This is the front wall of a grinder's box column, between side walls 840 mm apart, a base 35 mm above the floor and a top plate at 2575 mm. Wheels of 660 mm diameter leave forward through it, from a chamber between decks at 830 and 1538 mm. From centreline and floor, two 10 mm chains pass at x ±372, height 2540 mm; their roller brackets, each with four M8 threads 22 mm either side of the chain at 2485 and 2550 mm, pull 520 N down and 520 N back. A table rest has M12 threads at x 397, heights 460 and 530 mm. Two cable glands screw into the wall from the front: M20 x 1.5 at x -300, height 740 mm, and M12 x 1.5 at x 345, height 562 mm. Hands must reach a belt pulley at 2285 mm, a feed drive at x -318 between 130 and 520 mm, and cables at the lower right, yet abrasive dust must stay out. Wheels driven against each other stretch the column with 11.3 kN; 40 are needed a year.

The largest opening decides this wall. A window 690 mm wide leaves 15 mm on each side of a 660 mm wheel, and it runs the full 708 mm from deck to deck, so no sill holds grit back or narrows the way out. That leaves a jamb of 75 mm at each side. In 20 mm plate, if the jambs alone took the pull, they would see 11 300 / (2 x 75 x 20) = 3.8 N/mm² in tension.

For hands there is one opening of 606 x 306 mm at the pulley, and three of 200 x 186 mm low down. Each has M6 threads round its rim for a cover that keeps dust out. The chains pass through slots 20 mm wide and 26 mm high.

The plate is S235, cut by laser, which needs no tooling at 40 a year. Holes and threads are made on the portal mill after the column is welded and relieved, so that welding cannot shift them.

The part in CadQuery (millimetres):

```python
"""Front plate."""

import cadquery as cq

BASE_Z = 35
COL_X = 440
COL_Z = 2600
WALL = 20
TOP_T = 25
IN_X = COL_X - WALL
TOP_Z = COL_Z - TOP_T
FRONT_Y = 30
FLOOR_Z = 830
ROOF_Z = 1538
WINDOW_X = 345
GASKET_SET = 1.6
CHAIN_X = 372
ROLLER_R = 45
ROLLER_Z = 2495
REST_X = (376, 418)
REST_Z = (440, 550)
PITCH = {6: 1}
CLEAR = {8: 9, 12: 13.5}


def both(half, middle=0):
    return middle - half, middle + half


def middle(span):
    return (span[0] + span[1]) / 2


def grid(xs, zs):
    return [(x, z) for x in xs for z in zs]


def oblong(w, h, r):
    return cq.Sketch().rect(w, h).vertices().fillet(r)


def opening(plate, w, h, columns, rows, places, t=3, lap=30, inset=12):
    """The mouth of a flat access cover, with tapped holes for the M6 x 12 screws round its rim."""
    xs, zs = ([(k / (n - 1) - 0.5) * (size - 2 * inset) for k in range(n)] for size, n in ((w, columns), (h, rows)))
    rim = [p for p in grid(xs, zs) if p[0] in (xs[0], xs[-1]) or p[1] in (zs[0], zs[-1])]
    depth = 12 - (GASKET_SET + t) + 3 * PITCH[6]
    return (
        plate.pushPoints(places)
        .placeSketch(oblong(w - 2 * lap, h - 2 * lap, 25))
        .cutBlind(-WALL)
        .pushPoints([(x + u, z + v) for x, z in places for u, v in rim])
        .hole(6, depth)
    )


FRONT_COVER_AT = (0, 2269)
FRONT_HATCHES = [(-268, 213), (268, 213), (-268, 527)]
REST_SCREWS = grid([middle(REST_X)], both(35, middle(REST_Z)))
BRACKETS = [(x, ROLLER_Z) for x in both(CHAIN_X)]
BRACKET_SCREWS = [(x + u, z + v) for x, z in BRACKETS for u, v in grid(both(22), (-10, 55))]
TWIN_GLAND = 20
SWITCH_GLAND = 12
GUARD_GLAND, TABLE_GLAND = (-300, 740), (REST_X[0] - 31, REST_Z[1] + 12)

# drawn on the front face, in (x, z)
plate = (
    cq.Workplane("XZ", origin=(0, FRONT_Y, 0))
    .moveTo(0, middle((BASE_Z, TOP_Z)))
    .rect(2 * IN_X, TOP_Z - BASE_Z)
    .extrude(-WALL)
    .pushPoints([(0, middle((FLOOR_Z, ROOF_Z)))])
    .placeSketch(oblong(2 * WINDOW_X, ROOF_Z - FLOOR_Z, 20))
    .cutBlind(-WALL)
)
plate = opening(plate, 666, 366, 4, 3, [FRONT_COVER_AT])
plate = opening(plate, 260, 246, 2, 2, FRONT_HATCHES)

result = (
    plate.pushPoints([(x, z + ROLLER_R - 3) for x, z in BRACKETS])
    .slot2D(6 + WALL, WALL, 90)
    .cutBlind(-WALL)  # the chain's way
    .pushPoints(BRACKET_SCREWS)
    .hole(CLEAR[8])
    .pushPoints(REST_SCREWS)
    .hole(CLEAR[12])
    .pushPoints([GUARD_GLAND])
    .hole(TWIN_GLAND)
    .pushPoints([TABLE_GLAND])
    .hole(SWITCH_GLAND)
)
```
